A housing for a belt drive that joins a motor to a ball screw lying below it. Origin: the screw's axis, on the face where block and motor both mount; y is up.

- Block: 52 mm square, spigot 33.96 x 3 mm, four M5 threads on a 38 mm square.
- Motor at y = 67.5, adjustable ±1 mm: 60 mm flange, pilot 50 x 3 mm, four M4 screws on a 70 mm circle.
- Inside: pulleys reaching 31.7 mm back; belt 34.1 mm across its two runs; a 4 mm clamp plate behind the motor, 58 mm square, its sides and top hollowed to 25 mm from its middle, with a tongue below held by an M4 screw at y = 32.5. A 4 mm setting tool pivots at y = 21.
- Rear cover: M3 screws at (±22, 0), (±22, 30), (±30, 67.5), (0, -22), (0, 98.5); 3 mm dowels at (±22, 6.5).
- Loads: 3,600 N between block and cover; belt pull 240 N.
- Room: 75 mm wide, y from -30 to 108, 40 mm deep.
- 600 a year.

Block and motor mount on one flat face, so screw and motor shaft stay parallel. The case is pocketed from 6061 plate, then turned over for that face.

- It is 33 mm deep with a 6 mm floor, which carries the M5 screws, the motor's slots and the M4 thread.
- The outline is 52 mm wide behind the block and 68 mm round the motor, so it is no bulkier than each needs.
- The upper pocket is 59 mm wide and 61 mm high. The plate can slide ±1 mm, and 4.5 mm walls remain at the sides and top, 3.3 mm at the lower corners, where the outline steps in.
- Below, a 37 mm wide channel clears the belt by 1.4 mm a side. Four lobes make room for the M5 heads.
- Pilot hole and motor screw holes are slots with 2 mm between centres.
- Where the walls are too thin for M3 threads, round bosses of 7 mm carry them.
- A 34 mm hole centres the block's spigot.

CAD program (build123d, mm):

```python
"""Belt case. z = 0 is the open rear; the motor and the rear block meet the face at z = CASE_DEEP."""

from math import atan, degrees, sqrt
from types import SimpleNamespace as Sizes
from build123d import *

MOTOR_100 = Sizes(
    watts=100, grams=(330, 120), screw_long=12, frame=48, corner=2, flange=5, length=68, cap=56, flat=30, core=47, bolt_circle=57,
    pilot=30, pilot_high=2.5, shaft=8, shaft_long=25, key=None,  # pilot and shaft of the standard 100 W servo face
    nozzle=10, nozzle_long=6.5, cable=4.5,
    power=Sizes(wide=20, long=13, high=10, corner=2, x=0, z=-42, ear_at=0, ear_long=7, nozzle_at=5.5, screw=12),
    encoder=Sizes(wide=16, long=7, high=12, corner=1, x=-8, ear_at=0, ear_long=7, nozzle_at=5.5, screw=12))
MOTOR_400 = Sizes(
    watts=400, grams=(850, 300), screw_long=20, frame=60, corner=3, flange=7, length=96, cap=78, flat=38, core=62, bolt_circle=70,
    pilot=50, pilot_high=3, shaft=14, shaft_long=30, key=(5, 14, 3),  # 60 frame servo face, DIN 6885 key
    nozzle=12, nozzle_long=5, cable=6,
    power=Sizes(wide=26, long=20, high=13, corner=3, x=0, z=-60, ear_at=4, ear_long=12, nozzle_at=10, screw=12),
    encoder=Sizes(wide=22, long=11, high=17, corner=1, x=-10, ear_at=0, ear_long=7, nozzle_at=11.5, screw=16))
SMALL_BUMPER, MIDDLE_BUMPER, LARGE_BUMPER = (21, 14), (26, 21), (33, 26)  # seat and bore
INLINE = Sizes(
    name="Inline", motor=MOTOR_100, stroke=200, thrust=420, side_load=10,
    width=44, corner=3.5, length=310, slot_at=7.5, groove_at=15,
    bolt_square=32.5,
    front=15, boss=32, boss_high=8, rear=33, rod=20, stand_out=20, key_angle=180, key_screws=2,
    tip_thread=10, tip_deep=20,  # female M10x1.25, the rod thread size of ISO 15552 size 32
    bore=32, rod_bore=14, rod_thread=18, tip_stub=16,
    screw=12, lead=4, nut=22, journal=8, drive_end=6, drive_long=8.5,
    bearing=(8, 22, 7), bearing_name="708A", bearing_front=-0.5, shoulder=18.5, collar=5, collars=1,
    locknut=(16, 14, 6.5), thread_out=0.5, gland_thread=26, seal=18, bush=(23, 20), wiper=26,
    magnet_seat=25, stop=(13, 11), rear_bumper=SMALL_BUMPER, front_bumper=MIDDLE_BUMPER)
FOLDED = Sizes(
    name="Folded", motor=MOTOR_400, stroke=300, thrust=1200, side_load=20,
    width=52, corner=4, length=410, slot_at=8.5, groove_at=17.5,
    bolt_square=38,
    front=18, boss=40, boss_high=10, rear=35, rod=25, stand_out=25, key_angle=270, key_screws=3,
    tip_thread=12, tip_deep=22,  # female M12x1.25, the rod thread size of ISO 15552 size 40
    bore=40, rod_bore=18, rod_thread=22, tip_stub=20,
    screw=16, lead=5, nut=28, journal=12, drive_end=10, drive_long=19,
    bearing=(12, 32, 10), bearing_name="7201B", bearing_front=-10, shoulder=27, collar=7, collars=2,
    locknut=(22, 19, 8), thread_out=1, gland_thread=36, seal=24, bush=(28, 25), wiper=32,
    magnet_seat=32, stop=(17, 14), rear_bumper=MIDDLE_BUMPER, front_bumper=LARGE_BUMPER)
INLINE_AT, INLINE_YAW = (110, -128), 3.5
EDGE = 0.3
RUN_PLAY = 0.2
COARSE = {2: 0.4, 2.5: 0.45, 3: 0.5, 4: 0.7, 5: 0.8, 6: 1}
CLEARANCE = {2: 2.2, 2.5: 2.7, 3: 3.4, 4: 4.5, 5: 5.5}
LOCKNUT_NOSE = 1
BOLT = 5
SPIGOT = 8
MOUTH_STEP = 1
KEY_HIGH = 5
KEY_SUNK = 2
KEY_SCREW_IN = 12
GREASE_AT = 20
BUMPER, BUMPER_SUNK, SPARE = 4, 2, 5
REAR_PILOT = 34
RECESS_DEEP = 2
PISTON = 80
BAND_THICK = 1.5
ROD_PILOT = 14
ROD_THREAD_LONG = 24
TIP_HEAD = 1.5
RING_IN = 30
RING_LONG = 10
NECK_LONG = 20
MOUNT_FLANGE = 10
MOTOR_SCREW = 4
CENTRES, CASE_WIDE, CASE_TOP, CASE_SHOULDER, CASE_CORNER = 67.5, 68, 102.5, 34.5, 4.5
CASE_DEEP = 33
CASE_BEVEL = 2
BEVEL_TIP = 0.5
CASE_FLOOR, CASE_SLOT, CASE_LOBE, CASE_POCKET, CASE_BOSS, CASE_FILLET = 6, 37, 9.5, 59, 7, 4.5
TENSION_TRAVEL = 1
COVER_SCREW = 3
COVER_TAP_DEEP = 10
COVER_SCREWS = [(x * side, y) for x, y in ((22, 0), (22, 30), (30, CENTRES)) for side in (1, -1)] + [(0, -22), (0, 98.5)]
DOWEL = 3
DOWEL_DEEP = 5
DOWELS = [(22, 6.5), (-22, 6.5)]
PLATE_SCREW = 4
PLATE_SCREW_AT = 32.5
SETTING_HOLE, SETTING_AT = 4, 21  # takes the pilot of an eccentric key, which lifts the tongue to tension the belt
PISTON_AT = SPIGOT + BUMPER - BUMPER_SUNK + SPARE
ROD_AT = PISTON_AT + PISTON - ROD_PILOT - ROD_THREAD_LONG
HOUSING_LONG = RECESS_DEEP + NECK_LONG + MOUNT_FLANGE


def corners(wide, high=None, y=0):
    """Four places on a rectangle."""
    return [(i * wide / 2, y + j * (high or wide) / 2) for i, j in ((1, 1), (-1, 1), (-1, -1), (1, -1))]


for s in (INLINE, FOLDED):
    s.bolts = corners(s.bolt_square)
    s.motor.bolts = corners(s.motor.bolt_circle / sqrt(2))
    s.motor.encoder.z = s.motor.encoder.long / 2 - s.motor.length
    s.motor.plugs = {"power": s.motor.power, "encoder": s.motor.encoder}
    s.mouth = s.bore + MOUTH_STEP
    s.key_back = s.bore / 2 + KEY_SUNK
    s.key_face = s.key_back - KEY_HIGH
    s.key_holes = [KEY_SCREW_IN + k * (s.length - 2 * KEY_SCREW_IN) / (s.key_screws - 1) for k in range(s.key_screws)]
    s.nose = s.front + s.boss_high
    s.tip_at = s.length + s.nose + s.stand_out
    s.rod_long = s.tip_at - TIP_HEAD - ROD_AT
    s.band_root = s.bore - 2 * BAND_THICK
    s.port_at = PISTON_AT + GREASE_AT + s.stroke / 2
    s.bearing_back = s.bearing_front - 2 * s.bearing[2]
    s.locknut_at = s.bearing_back - (s.collars - 1) * s.collar - s.locknut[2]
    s.locknut_body = s.locknut[2] - LOCKNUT_NOSE
    s.drive_shoulder = s.locknut_at - s.thread_out
    s.screw_end = s.drive_shoulder - s.drive_long
    s.ring_at = s.length - RING_IN
    s.stop_at = s.ring_at + RING_LONG + RUN_PLAY
    s.grub_at = s.locknut_at + s.locknut_body / 2
HOUSING_AT = RECESS_DEEP - INLINE.rear - HOUSING_LONG


def boss(d, z0, z1, at=((0, 0),), mode=Mode.ADD):
    """A round step from z0 to z1, at each place."""
    with Locations(*[(x, y, (z0 + z1) / 2) for x, y in at]):
        Cylinder(d / 2, abs(z1 - z0), mode=mode)


def bore(d, z0, z1, at=((0, 0),)):
    boss(d, z0, z1, at, Mode.SUBTRACT)


def tapped(d, face, deep, at):
    """Blind coarse threads, drilled three pitches deeper; deep is negative going down."""
    bore(d, face, face + deep, at)
    bore(d - COARSE[d], face, face + deep + 3 * COARSE[d] * deep / abs(deep), at)


def slab(x0, x1, y0, y1, z0, z1, mode=Mode.ADD):
    with Locations(((x0 + x1) / 2, (y0 + y1) / 2, (z0 + z1) / 2)):
        Box(abs(x1 - x0), abs(y1 - y0), abs(z1 - z0), mode=mode)


def rims(piece, *spots):
    """The round edges with these (diameter, z)."""
    circles = piece.edges().filter_by(GeomType.CIRCLE)
    return [e for e in circles if any(abs(2 * e.radius - d) < 1e-3 and abs(e.arc_center.Z - z) < 1e-3 and abs(e.normal().Z) > 0.99 for d, z in spots)]


def case_outline():
    half = FOLDED.width / 2
    with BuildSketch() as outline:
        with Locations((0, -half)):
            RectangleRounded(FOLDED.width, CENTRES + half, FOLDED.corner, align=(Align.CENTER, Align.MIN))
        with Locations((0, CASE_SHOULDER)):
            RectangleRounded(CASE_WIDE, CASE_TOP - CASE_SHOULDER, CASE_CORNER, align=(Align.CENTER, Align.MIN))
        fillet([v for v in outline.vertices() if abs(v.Y - CASE_SHOULDER) < 0.01 and abs(abs(v.X) - half) < 0.01], 3.2)
    return outline.sketch


def case_room():
    """The pocket for belt, pulleys, motor plate and the four bolt heads."""
    with BuildSketch() as room:
        with Locations((0, -CASE_SLOT / 2)):
            Rectangle(CASE_SLOT, CENTRES + CASE_SLOT / 2, align=(Align.CENTER, Align.MIN))
        with Locations((0, CENTRES)):
            RectangleRounded(CASE_POCKET, CASE_POCKET + 2 * TENSION_TRAVEL, CASE_FILLET)
        for x, y in FOLDED.bolts:
            SlotCenterPoint((x / 2, y if y > 0 else y / 2), (x, y), CASE_LOBE)
        with Locations(*[p for p in COVER_SCREWS if p[1] >= CENTRES]):
            Circle(CASE_BOSS / 2, mode=Mode.SUBTRACT)
        fillet([v for v in room.vertices() if any(abs((Vector(v) - Vector(*p)).length - CASE_BOSS / 2) < 1e-4 for p in COVER_SCREWS if p[1] >= CENTRES)], CASE_FILLET)
    return room.sketch


def case_bevel():
    """The bevel round the motor's face; it runs out in a cone under each shoulder."""
    end = CASE_WIDE / 2 - CASE_CORNER
    with BuildPart() as head:
        with BuildSketch():
            with Locations((0, CASE_SHOULDER)):
                RectangleRounded(CASE_WIDE, CASE_TOP - CASE_SHOULDER, CASE_CORNER, align=(Align.CENTER, Align.MIN))
        extrude(amount=CASE_DEEP)
        chamfer(head.edges().group_by(Axis.Z)[-1], CASE_BEVEL)
    with BuildPart() as bevel:
        slab(-CASE_WIDE, CASE_WIDE, CASE_SHOULDER - 1, CASE_TOP + 1, CASE_DEEP - CASE_BEVEL, CASE_DEEP)
        slab(-end, end, 0, CENTRES, 0, CASE_DEEP, Mode.SUBTRACT)
        add(head.part, mode=Mode.SUBTRACT)
        with Locations(*[(side * end, CASE_SHOULDER - BEVEL_TIP, CASE_DEEP - CASE_BEVEL - BEVEL_TIP) for side in (1, -1)]):
            Cone(0, CASE_BEVEL + BEVEL_TIP + 1, CASE_BEVEL + BEVEL_TIP + 1, align=(Align.CENTER, Align.CENTER, Align.MIN))
    return bevel.part


INLINE_SPAN = INLINE.length + INLINE.front + INLINE.rear + NECK_LONG
INLINE_SLOPE = (MOTOR_100.frame - INLINE.width) / 2 / INLINE_SPAN
INLINE.frame = (Pos(*INLINE_AT, INLINE.width / 2 + INLINE_SLOPE * (INLINE.length + INLINE.front))
                * Rot(0, 0, INLINE_YAW) * Rot(0, degrees(atan(INLINE_SLOPE)), 0) * Plane.YZ.location)
FOLDED.frame = Pos(0, 0, FOLDED.width / 2) * Plane.YZ.location
INLINE.motor_at = INLINE.frame * Pos(0, 0, HOUSING_AT)
FOLDED.motor_at = FOLDED.frame * Pos(0, CENTRES, -FOLDED.rear) * Rot(0, 180, 0)

m = MOTOR_400
with BuildPart() as case:
    extrude(case_outline(), amount=CASE_DEEP)
    add(case_bevel(), mode=Mode.SUBTRACT)
    extrude(case_room(), amount=CASE_DEEP - CASE_FLOOR, mode=Mode.SUBTRACT)
    bore(REAR_PILOT, 0, CASE_DEEP)
    chamfer(rims(case, (REAR_PILOT, CASE_DEEP)), EDGE)
    bore(CLEARANCE[BOLT], 0, CASE_DEEP, FOLDED.bolts)
    with BuildSketch():
        with Locations((0, CENTRES)):
            SlotCenterToCenter(2 * TENSION_TRAVEL, m.pilot + RUN_PLAY, rotation=90)
            with Locations(*m.bolts):
                SlotCenterToCenter(2 * TENSION_TRAVEL, CLEARANCE[MOTOR_SCREW], rotation=90)
    extrude(amount=CASE_DEEP, mode=Mode.SUBTRACT)
    bore(PLATE_SCREW, 0, CASE_DEEP, [(0, PLATE_SCREW_AT)])
    bore(SETTING_HOLE, 0, CASE_DEEP, [(0, SETTING_AT)])
    tapped(COVER_SCREW, 0, COVER_TAP_DEEP, COVER_SCREWS)
    bore(DOWEL, 0, DOWEL_DEEP, DOWELS)
    bore(DOWEL - 0.2, 0, DOWEL_DEEP + 1, DOWELS)

result = case.part
```
